Fingers and spatter must stay out of a gear mesh on a welding positioner. This piece is the side wall round the small gears. A flat front sheet and screw tabs are joined to it afterwards.

Datum: the large gear's axis, sideways/height, and depth from the mounting plate's face.
- Large gear: 600 mm over its teeth. Its own round guard, 310 mm in radius inside, is open between heights −179 and 179 on the −y side.
- Pinion: 264 mm over its teeth, axis −420/0, depth 6 to 51.
- Switch gear: 84 mm over its teeth, axis −521/127, depth 16 to 48 with its hub.
- A turning flange begins at depth 67. The front sheet takes 1.9 mm of the depth.
- The mounting plate ends at −281 toward the large gear. Past that edge the next face lies at depth −19.

The wall carries no load beyond a knock. Forty are wanted each year.

One strip bent into a U encloses both small gears and leaves the side toward the large gear open. At 40 a year a laser-cut strip of DC01 and a press brake do it without tooling. The sheet is 1.9 mm, which welds well to the front sheet.

The switch gear sets the outline. With outer faces at heights ±178 the wall clears its teeth by 7 mm, and the back at −574 clears them by 9 mm. The corners have a 58 mm outer radius, nearly concentric with that gear, so the gap there is still about 6 mm. The pinion has 20 mm.

The legs end at −258, close to the edges of the round guard and 12 mm outside the large gear's teeth.

The last 23 mm of each leg stand past the mounting plate's edge. Behind a plain leg that would leave a hole, 23 × 19 mm, through which a finger reaches the large gear's teeth. So each leg has a tongue, cut in the same strip, from −279 to −258 and back to depth −18. It clears the plate's edge by 2 mm and the face behind by 1 mm. The tongues reach 18 mm behind the plate's front, and the turning flange leaves the guard only 11 mm to move forward, so the guard goes on before the flange and comes off after it.

Apart from the tongues, the strip is 54.1 mm deep. That puts the front sheet 3 mm ahead of the pinion and still 11 mm behind the turning flange.

The part in CadQuery (millimetres):

```python
"""Gear guard."""

import cadquery as cq

GUARD_T = 1.9
GEAR_GUARD_Z = 178
GEAR_GUARD_Y = (-574, -258)
GEAR_GUARD_R = 58
GEAR_GUARD_W = 56
GEAR_TONGUE_W, GEAR_TONGUE_DEEP = 21, 18  # they close the holes beside the mounting plate's edge


def rounded_block(back, side, radius):
    """A block from the back to the guard's open end, its two back corners rounded."""
    return (
        cq.Workplane("XY", origin=(back, 0, 0))
        .box(GEAR_GUARD_Y[1] - back, 2 * side, GEAR_GUARD_W - GUARD_T, centered=(False, True, False))
        .edges("|Z and <X")
        .fillet(radius)
    )


def make_gear_guard():
    t = GUARD_T
    back, edge = GEAR_GUARD_Y[0], GEAR_GUARD_Z - t / 2
    wall = rounded_block(back, GEAR_GUARD_Z, GEAR_GUARD_R).cut(
        rounded_block(back + t, GEAR_GUARD_Z - t, GEAR_GUARD_R - t)
    )
    tongues = (
        cq.Workplane("XY", origin=(GEAR_GUARD_Y[1] - GEAR_TONGUE_W, 0, -GEAR_TONGUE_DEEP))
        .pushPoints([(0, -edge), (0, edge)])
        .box(GEAR_TONGUE_W, t, GEAR_TONGUE_DEEP, centered=(False, True, False))
    )
    return wall.union(tongues)


result = make_gear_guard()
```
